The cutter unit of a robotic mower is bolted up against an opening in the floor of its sealed chassis. This piece seals the joint. Origin: the middle of the opening.

- Opening: 116 mm along x, 158 mm along y, corner radius 22 mm.
- Both faces are flat plastic. Hard posts, 8 mm across, hold them 1.4 mm apart at (-66,±88), (-9,±93), (48,±88), (-68,-30), (-68,29), (69.5,-1) and (69.5,47).
- It must not reach into the opening, or get caught under a post.
- It has to stay on the cutter unit while that is lifted into place from below.
- The plates are plastic and may bow a little between posts, so a low closing force is wanted.
- Hose water and wet clippings outside, electronics inside: IP66.
- 40,000 a year.

Plastic plates on ten posts bow if the seal pushes hard, so I choose soft foam over solid rubber. It must be closed-cell foam: open-cell foam, squeezed this little, soaks up water and lets it through.

- The foam is 2 mm thick. The posts close it to 1.4 mm, a squeeze of 30 per cent, which leaves some spring for small bows and for the foam's slow setting.
- The ring is 4 mm wide. Its inner edge stays 1 mm outside the opening, and its outer edge ends 5 mm outside it. That clears the nearest posts, at x -68, by 1 mm; a band more than 1 mm wider would be caught under them.
- It is one closed ring, cut from sheet with a steel-rule die. Strips would waste less foam but leave joints that can leak.
- An adhesive face holds it on the cutter unit during assembly.
- The corners follow the opening's, with an inner radius of 23 mm, so the band has the same width all round.

The part in FreeCAD (millimetres):

```python
"""Base gasket. Here the middle of the opening lies at x 339, y -13, and the ring's underside on z = 0."""

import FreeCAD as App
import Part
from FreeCAD import Vector

GASKET_T = 2
GASKET_W = 4
BASE_OPENING = (281, 397, -92, 66, 22)  # x0, x1, y0, y1, corner radius


def grown(opening, by):
    """A plate in the shape of the opening, moved outward."""
    x0, x1, y0, y1, r = opening
    plate = Part.makeBox(x1 - x0 + 2 * by, y1 - y0 + 2 * by, GASKET_T, Vector(x0 - by, y0 - by, 0))
    corners = [e for e in plate.Edges if e.BoundBox.ZLength > GASKET_T / 2]
    return plate.makeFillet(r + by, corners)


def gasket(opening, inner):
    return grown(opening, inner + GASKET_W).cut(grown(opening, inner))


result = gasket(BASE_OPENING, 1)
Part.show(result)
```
